- What it does: grips smooth indoor floors and short 5° ramps under a rover of 1.5 kg.
- Datum: the wheel's axis and the hub's inner face.
- Hub: barrel 30 mm across and 19 mm wide. A groove at mid-width is 28.2 mm across and 3 mm wide at its bottom, with flanks 1.35 mm wide on either side. No glue; a worn tyre is changed by hand.
- The axle runs 21.5 mm above the floor.
- A gearbox lies 1 mm inside the inner face, so the tyre can't be wider on that side.
- Each tyre pushes with up to 2.6 N and takes 44 N when the rover is set down hard.
- The maker's printers can't handle rubbery materials. Needed: 200 a year.

Since it can't be printed, the tyre is moulded in TPU, which stretches over the hub and resists wear. The bore is 29.2 mm, so it grips the 30 mm barrel by 0.8 mm, and a bead in the middle drops into the groove. Two pins that meet at mid-width form the bore, and both can draw because the bore narrows toward their joint.

The outside is 43 mm, twice the axle height. The ring under the tread is 3.6 mm thick. On it stand 24 slanted blocks, 12 to each side, 3.3 mm high and 3.8 mm wide. The two rows are staggered by 15° and just overlap at the middle, so the wheel rolls from block to block without a gap.

Four slides form the tread and draw straight outward. The blocks have 2° of draft, and those between a slide's middle and its joints have one flank leaned further so that it releases.

The model, in CadQuery:

```python
"""Tyre."""

import math
import cadquery as cq

LEAD_IN = 0.4
TYRE_D, CARCASS_D, WHEEL_W = 43, 36.4, 19
TYRE_STRETCH = 0.8  # on the diameter
TREADS = 12
TREAD_W = 3.8
TREAD_L = 10
TREAD_SLANT = 22
TREAD_DRAFT, TREAD_SEGMENTS = 2, 4  # one flank of a block leans as its segment of the mould draws
HUB_D = 30
BEAD_D = 28.2
BEAD_W = 3


def wheel_seat(shrink):
    """The groove in the hub's barrel, or the tyre's bead, as (radius, height) points."""
    r, bead, middle = (HUB_D - shrink) / 2, (BEAD_D - shrink) / 2, WHEEL_W / 2
    ramp = 1.5 * (r - bead)
    return [(r, middle - BEAD_W / 2 - ramp), (bead, middle - BEAD_W / 2), (bead, middle + BEAD_W / 2), (r, middle + BEAD_W / 2 + ramp)]


def tread_block(way, turn):
    """One slanted block, from the tyre's middle on z = 0 to its round shoulder above (1) or below (-1)."""
    root, tip, side = CARCASS_D / 2, TYRE_D / 2, way * WHEEL_W / 2
    heel, shoulder = (root + 0.4, side), (tip, side - way * (tip - root))
    half, slant = TREAD_W / 2 / math.cos(math.radians(TREAD_SLANT)), math.tan(math.radians(TREAD_SLANT))
    segment = 360 / TREAD_SEGMENTS
    lean = (turn + segment / 2) % segment - segment / 2
    if abs(lean) == segment / 2:  # two segments meet on this block, and each forms one flank
        lean = 0
    ring = (
        cq.Workplane("YZ")
        .moveTo(*heel)
        .radiusArc(shoulder, 4 * way)
        .lineTo(tip, -side)
        .lineTo(root - 1, -side)
        .lineTo(root - 1, side)
        .close()
        .revolve(360, (0, 0), (0, 1))
    )
    outlines = []
    for depth in (0, tip - root + 2):
        grow, shift = depth * math.tan(math.radians(TREAD_DRAFT)), depth * math.tan(math.radians(lean))
        back, front = min(shift, 0) - half - grow, max(shift, 0) + half + grow
        inner, outer = side - way * (TREAD_L + grow), side + way
        points = [(u + way * (z - side / 2) * slant, z) for u, z in ((back, inner), (front, inner), (front, outer), (back, outer))[::way]]
        outline = cq.Sketch().polygon(points + points[:1]).vertices().fillet(0.6)
        outlines.append(outline.moved(cq.Location((0, 0, -depth))))
    block = cq.Workplane("YZ", origin=(tip, 0, 0)).placeSketch(*outlines).loft(ruled=True)
    return ring.intersect(block).rotate((0, 0, 0), (0, 0, 1), turn)


r = (HUB_D - TYRE_STRETCH) / 2
tyre = (
    cq.Workplane("XZ")
    .polyline([(r + LEAD_IN, 0), (CARCASS_D / 2, 0), (CARCASS_D / 2, WHEEL_W), (r + LEAD_IN, WHEEL_W), (r, WHEEL_W - LEAD_IN), *reversed(wheel_seat(TYRE_STRETCH)), (r, LEAD_IN)])
    .close()
    .revolve(360, (0, 0), (0, 1))
)
for way, stagger in ((-1, 0), (1, 180 / TREADS)):
    for k in range(TREADS):
        tyre = tyre.union(tread_block(way, stagger + k * 360 / TREADS).translate((0, 0, WHEEL_W / 2)))

result = tyre
```
